- Two of these end the row of three AA cells in a toy: one touches a cell's plus pip, the other carries a coil spring for a minus end. One shape must do both. The spring is 4.8 mm wide outside and 3.9 mm inside.
- Datum: the bay's floor, under the cell's axis. The axis is 7.15 mm above it.
- Plastic ribs before and behind hold the piece upright in a 0.3 mm gap. The front ribs are 1.2 mm thick and leave a 6.4 mm opening round the axis.
- A pip 5.5 mm wide and at least 1 mm high must make contact through that opening. A flat cell end resting on the ribs must not.
- The floor is 1.4 mm thick, with a slot 3.4 mm wide on the cell's axis. The slot runs from the back of the 0.3 mm gap to 0.8 mm in front of it, toward the cell. A 0.9 mm wire is soldered on below.
- Sideways, the next contact is 8.5 mm from the axis and the bay's wall 7.5 mm.
- It carries 0.6 A under 6 N of spring force.
- 400,000 a year.

The 0.3 mm gap sets the thickness, and 400,000 a year suits a blanking die. Mild steel strip is stiff enough, since ribs back it up. Nickel plating keeps the contact clean and takes solder.

The plate is 13 mm square, which leaves 1 mm to the bay's wall and 2 mm to the next contact. A dimple on the cell's axis stands 0.6 mm toward the cell. Behind ribs of 1.2 mm, a 1 mm pip reaches it with 0.4 mm to spare, while a reversed cell's flat end stays 0.6 mm away. At the minus end the same dimple centres the coil spring.

A 3.2 mm tail passes through the floor and is bent over beneath it on a 0.3 mm inside radius, which locks the contact without a screw. The tail has a 1.2 mm hole for the wire.

The plate has a notch 0.8 mm wide and 0.5 mm deep on each side of the tail. Without the notches, 0.4 mm radii at the tail's root would make it 4.0 mm wide there, catch on the edges of the 3.4 mm slot and hold the plate 0.14 mm off the floor. In the notches the radii are 0.3 mm and end 0.2 mm above the floor, so the tail enters at its plain 3.2 mm and the plate sits down.

CAD program (build123d, mm):

```python
"""End contact. The bay's floor is y = 0, with y upward and x = 0 under the cell's axis; the cell lies toward -z."""

from math import atan2, cos, pi, radians, tan
from build123d import *

FRONT, REAR = -1, 1
CELL_D = 14.3
BAY_WALL = 1.4
CONTACT_T = 0.3
CONTACT_H = 13
# The tail, with a notch on each side that keeps the radii at its root above the slot's edges
TANG = [(-2.4, 0, 0), (-2.4, 0.5, 0.3), (-1.6, 0.5, 0.3), (-1.6, -4.8, 0.8), (1.6, -4.8, 0.8), (1.6, 0.5, 0.3), (2.4, 0.5, 0.3), (2.4, 0, 0)]
END_CONTACT = [(-6.5, 0, 1), *TANG, (6.5, 0, 1), (6.5, CONTACT_H, 2.5), (-6.5, CONTACT_H, 2.5)]
TAIL_HOLE, TAIL_BEND = ((0, -3.2), 1.2), 0.3  # the tails are bent over under the bay's floor
TAIL_START, TAIL_ARC = TAIL_BEND - BAY_WALL, pi / 2 * (TAIL_BEND + CONTACT_T / 2)
DIMPLE_D = 2.4
DIMPLE_H = 0.6
DIMPLE_Y = CELL_D / 2


def bends(corners, closed=True):
    """Each corner with the directions into and out of it, and the angle between them."""
    points = [Vector(x, z) for x, z, _ in corners]
    ways = [(b - a).normalized() for a, b in zip(points, points[1:] + points[:1])]
    if not closed:
        ways = ways[:-1] + [ways[-2]]
    for p, a, b, corner in zip(points, [ways[-1] if closed else ways[0]] + ways, ways, corners):
        yield p, a, b, atan2(a.cross(b).Z, a.dot(b)), corner[2]


def spans(corners):
    """The lines and arcs round an outline, as control points with weights."""
    knees = list(bends(corners))
    runs = [r * tan(abs(turn) / 2) for *_, turn, r in knees]
    fits = [min(1, ((knees[k - 1][0] - knees[k][0]).length - 0.2) / max(runs[k - 1] + runs[k], 0.01)) for k in range(len(knees))]
    runs = [run * min(fits[k], fits[(k + 1) % len(knees)]) for k, run in enumerate(runs)]
    out = []
    for k, (p, a, b, turn, _) in enumerate(knees):
        out.append([(knees[k - 1][0] + a * runs[k - 1], 1), (p - a * runs[k], 1)])
        if runs[k]:
            out.append([(p - a * runs[k], 1), (p, cos(turn / 2)), (p + b * runs[k], 1)])
    return out


def face(corners):
    edges = [Edge.make_line(s[0][0], s[1][0]) if len(s) == 2 else Edge.make_tangent_arc(s[0][0], s[1][0] - s[0][0], s[2][0]) for s in spans(corners)]
    flat = Face(Wire(edges))
    return flat if flat.normal_at().Z > 0 else -flat


def rod(start, way, d, length, taper=0):
    plane = Plane(start, z_dir=way)
    return Solid.make_cone(d / 2, d / 2 - length * tan(radians(taper)), length, plane) if taper else Solid.make_cylinder(d / 2, length, plane)


def beyond(side, y=0):
    """All that lies on that side of y."""
    return Solid.make_box(500, 100, 500, Plane((-250, y if side > 0 else y - 100, -150)))


def strip_part(corners, holes, thickness):
    with BuildPart() as flat:
        with BuildSketch():
            add(face(corners))
            for at, d in holes:
                with Locations(at):
                    Circle(d / 2, mode=Mode.SUBTRACT)
        extrude(amount=thickness)
    return flat.part


def contact_blank(corners, holes, places):
    """The flat contact, with a dimple toward the cell at each of the places."""
    dimple = lambda x, z: rod((x, DIMPLE_Y, z), (0, 0, -1), DIMPLE_D + 2 * DIMPLE_H, DIMPLE_H, 45)
    with BuildPart() as blank:
        add(strip_part(corners, holes, CONTACT_T))
        add([dimple(x, 0) for x in places])
        add([dimple(x, CONTACT_T) for x in places], mode=Mode.SUBTRACT)
    return blank.part


corners = END_CONTACT
holes = [TAIL_HOLE]
places = [0]

blank, hinge_line = contact_blank(corners, holes, places), Axis((0, TAIL_START, -TAIL_BEND), (1, 0, 0))
tips = Pos(0, TAIL_ARC, 0) * (blank & beyond(FRONT, TAIL_START - TAIL_ARC))
with BuildPart() as piece:
    add(blank & beyond(REAR, TAIL_START))
    revolve(piece.faces().group_by(Axis.Y)[0], hinge_line, 90)
    add([tip.rotate(hinge_line, 90) for tip in tips.solids()])

result = piece.part
```
